- Carries all units of a bench soldering machine; 300 a year.
- Datum: middle of the front edge, top face. Places are x/y in mm, x to the right, y to the rear.
- From below:
  - feet, M6: ±162/40, ±162/410
  - column, two M6, 24 apart across, centred −53/124.5, shifting ±5 sideways
  - nozzle stand, two M5, 28 apart across, centred −101/105, shifting ±5 sideways
  - welded cabinet, M4, places true to 0.5: ±189/375, 189/200, 9/200, 9/375, −189/310
  - feeder and reel post, M4: −101/245, −101/298, −87/363, −87/377
- From above:
  - nozzle stop bolt, M8: −152/118.5, pressed down with 94 N
  - jig, M3: −70/25.5, −70/46.5, and a second pair 10 further right
  - terminals, M4: 26/395, 84/395, 103/395, 161/395
  - earth, M4: 35/420
- A jam pushes column and jig apart with 158 N.
- Bench space 450 × 500. The machine may weigh 25 kg; the rest takes 13 kg.

The rest of the machine leaves 12 kg for this plate. At 400 × 450 × 15 mm, aluminium 6061 weighs 7.3 kg; steel would weigh 21 kg. The outline stays inside the bench space and leaves 11 mm beyond the outermost cabinet screws.

The 15 mm thickness gives the M8 stop bolt a long thread to adjust in. It also lets the M4 holes for terminals and earth end blind: with their pilot they go 11.1 mm deep.

Column and nozzle stand each get one slot, 48 mm long, instead of two holes, so both can be shifted sideways to line up tip and needle. The cabinet's M4 screws pass 5.5 mm holes, which take up the error of a welded frame. The jig has two pairs of M3 threads.

The plate is milled, drilled and tapped, then powder coated with the threads masked. Its corners have a 4 mm radius and its top edge a 1 mm chamfer. The earth point must stay bare.

The part in OpenSCAD (millimetres):

```openscad
// Base plate.

$fn = 96;

PITCH = [[3, 0.5], [4, 0.7], [5, 0.8], [6, 1], [8, 1.25], [28, 1]];
CLEAR = [[3, 3.4], [4, 4.5], [5, 5.5], [6, 6.6], [8, 8.5]];
BASE_W = 400;
BASE_D = 450;
BASE_T = 15;
BASE_R = 4;
BASE_CHAMFER = 1;
FEET = [for (x = [-162, 162], y = [40, BASE_D - 40]) [x, y]];
RIM = 10;
CAB_X = 199;
CHEEK_X = -1;
RIM_X = CAB_X - RIM;
CHEEK_RIM = CHEEK_X + RIM;
CAB_BOLTS = concat(
    [for (x = [RIM_X, CHEEK_RIM], y = [200, 375]) [x, y]],
    [for (y = [310, 375]) [-RIM_X, y]]
);
BASE_EARTH = [35, 420];
HATCH = [370, 52];
MAINS_BLOCK = [132, 395];
EARTH_BAR = [55, 395];
BAR_PITCH = 58;
BAR_BOLTS = [for (p = [MAINS_BLOCK, EARTH_BAR], way = [-1, 1]) p + [way * BAR_PITCH / 2, 0]];
LIFT_X = -53;
SEAT_Y = 116;
COLUMN_W = 40;
COLUMN_T = 20;
SHOULDER = 1.5;
COLUMN_MID = COLUMN_T / 2 - SHOULDER;
JIG_X = -111.5;
JIG_Y = 36;
JIG_BOLT_X = 41.5;
JIG_BOLT = 10.5;
JIG_SPARE = 10;
STAND_Y = 100;
STAND_T = 10;
STAND_BOLTS = [-115, -87];
TWIN_X = -152;
TWIN_T = 17;
TWIN_Y = STAND_Y + STAND_T + TWIN_T / 2;
FEED_X = -106;
FEED_Y = 260;
FEED_T = 10;
FEED_BOLTS = [15, -38];
WIRE_OUT = 13.5;
REEL_Y = HATCH[0];
REEL_W = 55;
POST_PITCH = 14;
REEL_X = FEED_X - WIRE_OUT + REEL_W / 2;
FEEDER_BOLTS = concat(
    [for (x = FEED_BOLTS) [FEED_X + FEED_T / 2, FEED_Y - x]],
    [for (y = [-POST_PITCH / 2, POST_PITCH / 2]) [REEL_X + FEED_T / 2, REEL_Y + y]]
);
EPS = 0.01;


module holes(points, d, depth = BASE_T + EPS) {
    for (p = points)
        translate([p[0], p[1], -depth])
            cylinder(d = d, h = depth + EPS);
}

module tapped(points, m, depth) {
    pitch = lookup(m, PITCH);
    holes(points, m, depth);
    holes(points, m - pitch, depth + 3 * pitch);
}

module slot(length, d) {
    hull()
        holes([for (way = [-1, 1]) [way * (length - d) / 2, 0]], d);
}

module blank() {
    hull()
        for (x = [-BASE_W / 2 + BASE_R, BASE_W / 2 - BASE_R], y = [BASE_R, BASE_D - BASE_R])
            translate([x, y, -BASE_T]) {
                cylinder(r = BASE_R, h = BASE_T - BASE_CHAMFER);
                cylinder(r = BASE_R - BASE_CHAMFER, h = BASE_T);
            }
}

difference() {
    blank();

    // column and stand shift sideways in slots
    translate([LIFT_X + 1, SEAT_Y + COLUMN_MID, 0])
        slot(COLUMN_W + 8, lookup(6, CLEAR));
    translate([(STAND_BOLTS[0] + STAND_BOLTS[1]) / 2 + 2, STAND_Y + STAND_T / 2, 0])
        slot(48, lookup(5, CLEAR));

    holes(FEET, 6);
    holes([[TWIN_X, TWIN_Y]], 8);
    tapped([for (x = [0, JIG_SPARE], y = [-JIG_BOLT, JIG_BOLT]) [JIG_X + JIG_BOLT_X + x, JIG_Y + y]], 3, 8);
    tapped(concat([BASE_EARTH], BAR_BOLTS), 4, 9);
    holes(CAB_BOLTS, lookup(5, CLEAR));  // play for the welded cabinet
    holes(FEEDER_BOLTS, lookup(4, CLEAR));
}
```
